One end of a gripper's cover, from x = -100 to -35, stands in a ledge 2.3 mm wide and 2 mm high round a base of 200 x 120 mm with 18 mm corners (z = 0 at the seam), held by M3 screws from below at (-60.5, ±55.5). It carries a pressure switch with a 42 x 10 mm face at z = 31 in the end wall, two 3.2 mm light pipes in the -y wall at x = -73, z = 7.5 and 18.5, and an M10 x 0.75 receptacle with a flat at (-63, -26.5), for panels up to 4.5 mm, on which a snagged cable pulls sideways with 100 N, 20 mm above the roof. A 17 mm air fitting passes the roof at (-63, 0), a sliding lid and a side panel run into the open end, and 1,500 are needed a year.

Windows, bosses and tracks in one thin cover call for injection moulding, at 1,500 a year in PC-ABS. Walls are 2 mm with 1° of draft; slides form the open end, the display window and the lamp holes.

The cable sets the roof. 100 N at 20 mm is a couple of 2 N m, so the receptacle clamps on a level pad 17 mm wide and 4.2 mm thick, inside a patch of 32 mm where the roof is 2.6 mm. The hole's flat stops the receptacle from turning. This spot needs a pull test.

Two bosses, 7.4 mm wide at the foot, take threaded inserts for the screws. Ribs above the switch steady it in its window, and two screw bosses beside it take whatever holds it from below. The open end has grooves for the lid and the panel, and a slit eye that keeps the leads in place. The fitting's hole is 17.6 mm, 0.3 mm clear all round.

The model, in CadQuery:

```python
"""Front shell."""

import math
import cadquery as cq

EDGE = 0.5  # chamfers and lead-ins
LENGTH, WIDTH, CORNER = 200, 120, 18
REBATE_H = 2
SIDE_SCREW_Y, PAIR_X, PAIR_PITCH = 55.5, 64.25, 7.5  # a cover screw near each corner, half of PAIR_PITCH inward of PAIR_X
COVER_SCREWS = [(PAIR_PITCH / 2 - PAIR_X, s * SIDE_SCREW_Y) for s in (-1, 1)]
INLET_X = -63
COVER_H, CROWN_R, COVER_EDGE_R, COVER_DRAFT = 46, 800, 3, 1
WALL, RIB_DRAFT = 2, 0.5
SEAM_X, SEAM_GAP = 35, 0.15
RIM_W, RAIL_Z, TRACK_Z, TRACK_DEEP, TRACK_END = 4, 40, (41.4, 43), 2.2, -54  # the lid's track
TRACK_FLARE = 1
NOSE_L = 5
PANEL_TRACK, PANEL_RIM_Y = (-57.4, -55.8), -54.6
BOSS_D = 7.4
INSERT_D = 4
BOSS_TOP = 42.4
BOSS_CORE = 41.2
FITTING_HOLE = 17.6
SOCKET_AT, SOCKET_PAD_D, SOCKET_PAD_Z, SOCKET_HOLE = (INLET_X, -26.5), 17, (40.2, 44.4), 10.2
SOCKET_FLAT = 4.4  # from the axis to the flat that clocks the receptacle
KEEPER_AT, KEEPER_W, KEEPER_H, KEEPER_EYE, KEEPER_SLIT = (-30, 34.5), 9.5, 4.5, 5.5, 1  # an eye for the leads: y and z; its tab's width and drop
SOCKET_PATCH_D, SOCKET_PATCH_T = 32, 2.6  # a thicker roof, against a tug on the cable
FIELD_X, FIELD_L, FIELD_W, MARK_DEEP = -82, 7.5, 19, 0.4  # sunk field over the display
LAMP_X = -73
LAMP_Z = (18.5, 7.5)
LAMP_HOLE = 3.1
DETENT_Y, DETENT_LAND, DETENT_CATCH, DETENT_FLANK = 40, 1, 0.7, 25
PANEL_H = 29.7
SWITCH_W, SWITCH_H, SWITCH_Z, SWITCH_X = 42, 10, 31, -99
SWITCH_PLAY = 0.2
SWITCH_RIB_Y, SWITCH_RIB_L, SWITCH_RIB_T = 14, 19, 1.3
BRACKET_SCREWS = [(-92.5, -26), (-92.5, 26)]  # one on each side of the switch
BRACKET_BOSS_D, BRACKET_PILOT, BRACKET_PILOT_L, BRACKET_BOSS_TOP = 5.8, 2.4, 12, 40.4
SOCKET_PANEL = SOCKET_PAD_Z[1] - SOCKET_PAD_Z[0]


def level(z):
    return cq.Workplane("XY", origin=(0, 0, z))


def flared_block(center, length, width, height, draft):
    """A block on center that widens upward by the draft, with sharp corners."""
    grow = 2 * height * math.tan(math.radians(draft))
    return (
        cq.Workplane("XY", origin=center)
        .rect(length, width)
        .workplane(offset=height)
        .rect(length + grow, width + grow)
        .loft(ruled=True)
    )


def footprint(inset=0):
    return (
        cq.Sketch()
        .rect(LENGTH - 2 * inset, WIDTH - 2 * inset)
        .vertices()
        .fillet(CORNER - inset)
    )


def crown(inset):
    """All that lies under the crowned top, moved in by inset."""
    return (
        cq.Workplane("XZ", origin=(0, WIDTH, COVER_H - CROWN_R))
        .circle(CROWN_R - inset)
        .extrude(2 * WIDTH)
    )


def skin(inset=0):
    """The outer shape of all four covers, or the room that lies inset inside it."""
    return (
        cq.Workplane("XY")
        .placeSketch(footprint(inset))
        .extrude(COVER_H + 1, taper=COVER_DRAFT)
        .intersect(crown(inset))
        .faces(">Z")
        .edges()
        .fillet(COVER_EDGE_R - inset)
    )


def wall_at(size, z):
    """How far the drafted outer face is from the middle, at the height z."""
    return size / 2 - z * math.tan(math.radians(COVER_DRAFT))


def block(x, y, z):
    return (
        cq.Workplane("XY")
        .box(abs(x[1] - x[0]), abs(y[1] - y[0]), abs(z[1] - z[0]))
        .translate((sum(x) / 2, sum(y) / 2, sum(z) / 2))
    )


def detent(play=0):
    """The bump on the lid's tongue, from above; with play, the notch that takes it."""
    root, tip = SEAM_X + TRACK_DEEP - 2 * SEAM_GAP, SEAM_X + TRACK_DEEP + DETENT_CATCH + play
    land = DETENT_LAND / 2
    foot = land + (tip - root) / math.tan(math.radians(DETENT_FLANK))
    return [(-x, DETENT_Y - y) for x, y in ((root, -foot), (tip, -land), (tip, land), (root, foot))]


def shell_tracks():
    """The grooves in a shell's open end, for the lid and the side panel."""
    x = (1 - SEAM_X, -SEAM_X - TRACK_DEEP)
    flare = (
        cq.Workplane("YZ", origin=(x[0], 0, 0))
        .polyline([
            (WIDTH / 2 - NOSE_L, TRACK_Z[0]),
            (WIDTH / 2 + NOSE_L, TRACK_Z[0] - 2 * TRACK_FLARE),
            (WIDTH / 2 + NOSE_L, TRACK_Z[0]),
        ])
        .close()
        .extrude(x[1] - x[0])
    )
    notch = level(TRACK_Z[0]).polyline(detent(SEAM_GAP / 2)).close().extrude(TRACK_Z[1] - TRACK_Z[0])
    return (
        block(x, (TRACK_END, WIDTH), TRACK_Z)
        .union(flare)
        .union(notch)
        .union(block(x, PANEL_TRACK, (REBATE_H, PANEL_H + 0.3)))
    )


def end_shell():
    """The hollow cover with its rims, screw bosses and tracks."""
    lift = REBATE_H + 0.2
    rim = flared_block(
        (0.4 - SEAM_X, PANEL_RIM_Y - RIM_W, lift), 2 * RIM_W, 2 * RIM_W, BOSS_TOP - lift, RIB_DRAFT
    )
    bosses = (
        level(REBATE_H)
        .pushPoints(COVER_SCREWS)
        .circle(BOSS_D / 2)
        .extrude(BOSS_TOP - REBATE_H, taper=-RIB_DRAFT)
    )
    inside = (
        block((1 - SEAM_X, -SEAM_X - RIM_W), (-WIDTH / 2, WIDTH / 2), (RAIL_Z, COVER_H))
        .union(rim)
        .union(bosses)
        .intersect(skin(WALL / 2))
    )
    cores = (
        level(REBATE_H)
        .pushPoints(COVER_SCREWS)
        .circle(INSERT_D / 2)
        .extrude(BOSS_CORE - REBATE_H, taper=RIB_DRAFT)
    )
    return (
        skin()
        .cut(skin(WALL))
        .union(inside)
        .cut(cores)
        .cut(block((-SEAM_X, LENGTH), (-WIDTH, WIDTH), (-1, 2 * COVER_H)))
        .cut(shell_tracks())
    )


def display_window():
    return (
        cq.Workplane("YZ", origin=(-wall_at(LENGTH, SWITCH_Z) + WALL + 0.2, 0, SWITCH_Z))
        .rect(SWITCH_W + 2 * SWITCH_PLAY, SWITCH_H + 2 * SWITCH_PLAY)
        .extrude(-CORNER)
        .edges("|X")
        .fillet(0.8)
    )


def lamp_holes():
    return (
        cq.Workplane("XZ", origin=(0, -(WIDTH / 2 - WALL - 1), 0))
        .pushPoints([(LAMP_X, z) for z in LAMP_Z])
        .circle(LAMP_HOLE / 2)
        .extrude(CORNER)
    )


def keeper_eye():
    """The leads are pressed one by one through its slit."""
    plane = cq.Workplane("YZ", origin=(1 - SEAM_X, *KEEPER_AT))
    slit = plane.center(0, -KEEPER_H / 2).rect(KEEPER_SLIT, KEEPER_H).extrude(-WALL - 1.5)
    return plane.circle(KEEPER_EYE / 2).extrude(-WALL - 1.5).union(slit)


def sunk_field():
    """A shallow recess that follows the crown."""
    return (
        cq.Workplane("XY")
        .center(FIELD_X, 0)
        .rect(FIELD_L, FIELD_W)
        .extrude(2 * COVER_H)
        .edges("|Z")
        .fillet(0.6)
        .cut(crown(MARK_DEEP))
    )


switch_top, switch_bottom = SWITCH_Z + SWITCH_H / 2, SWITCH_Z - SWITCH_H / 2

seats = (
    level(switch_bottom)
    .pushPoints(BRACKET_SCREWS)
    .circle(BRACKET_BOSS_D / 2)
    .extrude(BRACKET_BOSS_TOP - switch_bottom, taper=-1)
)
for s in (-1, 1):
    rib_at = (SWITCH_X + SWITCH_RIB_L / 2, s * SWITCH_RIB_Y, switch_top + SWITCH_PLAY)
    seats = seats.union(flared_block(rib_at, SWITCH_RIB_L, SWITCH_RIB_T, SWITCH_H, RIB_DRAFT))
seats = seats.intersect(skin(WALL / 2))

keeper_bottom = KEEPER_AT[1] - KEEPER_H
keeper = (
    flared_block(
        (-SEAM_X, KEEPER_AT[0], keeper_bottom), 2 * WALL, KEEPER_W, RAIL_Z + EDGE - keeper_bottom, 1
    )
    .cut(block((-SEAM_X, 0), (-WIDTH, 0), (0, COVER_H)))
    .cut(keeper_eye())
)

patch = (
    cq.Workplane("XY")
    .center(*SOCKET_AT)
    .circle(SOCKET_PATCH_D / 2)
    .extrude(COVER_H)
    .intersect(crown(WALL / 2))
    .cut(crown(SOCKET_PATCH_T))
)

pilots = (
    level(switch_bottom)
    .pushPoints(BRACKET_SCREWS)
    .circle(BRACKET_PILOT / 2)
    .extrude(BRACKET_PILOT_L, taper=RIB_DRAFT)
)

# level seats for the receptacle and its nut
socket_pad = level(SOCKET_PAD_Z[0]).center(*SOCKET_AT).circle(SOCKET_PAD_D / 2).extrude(SOCKET_PANEL)

flat = SOCKET_FLAT + 0.1
half_flat = math.sqrt((SOCKET_HOLE / 2) ** 2 - flat**2)
socket_hole = (
    level(COVER_H)
    .center(*SOCKET_AT)
    .moveTo(-flat, -half_flat)
    .threePointArc((SOCKET_HOLE / 2, 0), (-flat, half_flat))
    .close()
    .extrude(-COVER_H / 4)
)
fitting_hole = level(COVER_H).center(INLET_X, 0).circle(FITTING_HOLE / 2).extrude(-COVER_H / 4)

result = (
    end_shell()
    .union(seats)
    .union(keeper)
    .union(patch)
    .cut(pilots)
    .union(socket_pad)
    .cut(socket_hole)
    .cut(fitting_hole)
    .cut(display_window())
    .cut(lamp_holes())
    .cut(sunk_field())
)
```
